Each driven wheel of a rail-running robot turns on two 6004 bearings, 20 × 42 × 12 mm, and we need the fixed axle that carries their inner rings. It is held in an aluminium motor hub with a 24 H7 bore. Measured outward from the face of the 6 mm mounting plate, that hub reaches from -4 to 6.5 mm, the bearings sit side by side from 7 to 31 mm, and the wheel's disc begins at 34.5 mm. Behind the hub there is a 36 mm hole through the plate, and nothing may stand out beyond the plate's back. The tyre's middle is at 22 mm. With only two of four wheels bearing, the load there is 907 N. Dusty halls; 8,000 a year.

Everything has to fit in 40.5 mm between the back of the plate and the disc, so the axle is held by a press fit and needs no nut. I turn it from C45 and black it, with both seats cut in one chucking so that they run true.

The hub seat is 24.06 js6, which is 0.03 to 0.07 mm tight in the bore. A 28 mm flange, 2 mm thick, stops it against the hub and ends flush with the plate's back. The bearing seat is 19.99 mm, so the rings slide on; they rest on a shoulder at 7 mm, and a circlip groove at 31 mm holds them.

Bending at the shoulder is 907 N × 15 mm = 13.6 N·m, or 18.5 MPa. The 10 mm bore removes a quarter of the section there but only 6% of its bending strength. I drill it from the disc's end and stop the drill's point 3 mm short of the flange's face: open right through, it would lead dust from behind the plate, by the 0.5 mm gap before the disc, to the outer bearing.

The part in CadQuery (millimetres):

```python
"""Wheel axle."""

import cadquery as cq

JOURNAL = 19.99
AXLE_SEAT = 24.06
AXLE_PROFILE = [(0, -6), (13.5, -6), (14, -5.5), (14, -4), (AXLE_SEAT / 2, -4), (AXLE_SEAT / 2, 6), (11.6, 7), (JOURNAL / 2, 7), (JOURNAL / 2, 31), (9.5, 31), (9.5, 32.3),
                (JOURNAL / 2, 32.3), (JOURNAL / 2, 33.5), (9.5, 34), (5, 34), (5, 0), (0, -3)]  # the bore is blind, to keep dust from the outer bearing

result = cq.Workplane("XZ").polyline(AXLE_PROFILE).close().revolve(360, (0, 0), (0, 1))
```
